- Clamps a Ø7.9 length-gauge bar in the side of a cutter's die block.
- Datum: the block's side face.
- The bar's Ø8 bore starts 6.5 mm inside that face. The wall between has an M5 × 0.8 thread, in stainless steel at 54 HRC.
- The screw's axis is 21 mm above the base plate and 10 mm behind the block's front.
- Turned by wet, gloved fingers, without a tool. At least 40 mm is free beside the block.
- It comes out for cleaning. Steam at 134 °C.
- 300 a year.

Gloved fingers need room round the knob, so the screw is long. It measures 22.5 mm below its collar, which leaves 16 mm between collar and block when the tip reaches the bar's bore.

The knob is Ø18.5 and 4.5 mm thick, with a knurled rim. It clears the base plate by almost 12 mm. A Ø10 collar joins it to the M5 shank, and a relief of Ø3.9 lets the thread run out cleanly.

Stainless turning in stainless can gall. I use 420 hardened to 44 HRC, so that both threads are hard but not equally so, and polish it. That lowers the risk without removing it, and the screw should only be finger-tight. It is turned from bar in one piece, with no joint to trap soil.

The part in CadQuery (millimetres):

```python
"""Thumb screw. The knob's rim is knurled.

z = 0 is the knob's underside, where the collar starts, and the tip points down.
With the tip at the bar's bore, the block's side face is at z = -18.5.
"""

import cadquery as cq

EDGE = 0.5
RELIEF_W = 1.5
THUMB_D = 5
THUMB_L = 22.5
THUMB_RELIEF_D, COLLAR_D, COLLAR_T, KNOB_D, KNOB_T = 3.9, 10, 2.5, 18.5, 4.5


def shank(part, *steps):
    """Turns a shank down from z = 0 in steps of (diameter, length)."""
    for d, length in steps:
        part = part.faces("<Z").workplane().circle(d / 2).extrude(length)
    return part


screw = (
    cq.Workplane("XY")
    .circle(KNOB_D / 2)
    .extrude(KNOB_T)
    .faces("<Z or >Z")
    .edges()
    .chamfer(EDGE)
)
screw = shank(screw, (COLLAR_D, COLLAR_T), (THUMB_RELIEF_D, RELIEF_W), (THUMB_D, THUMB_L - RELIEF_W))
screw = screw.faces("<Z").edges().chamfer((THUMB_D - THUMB_RELIEF_D) / 2)

result = screw
```
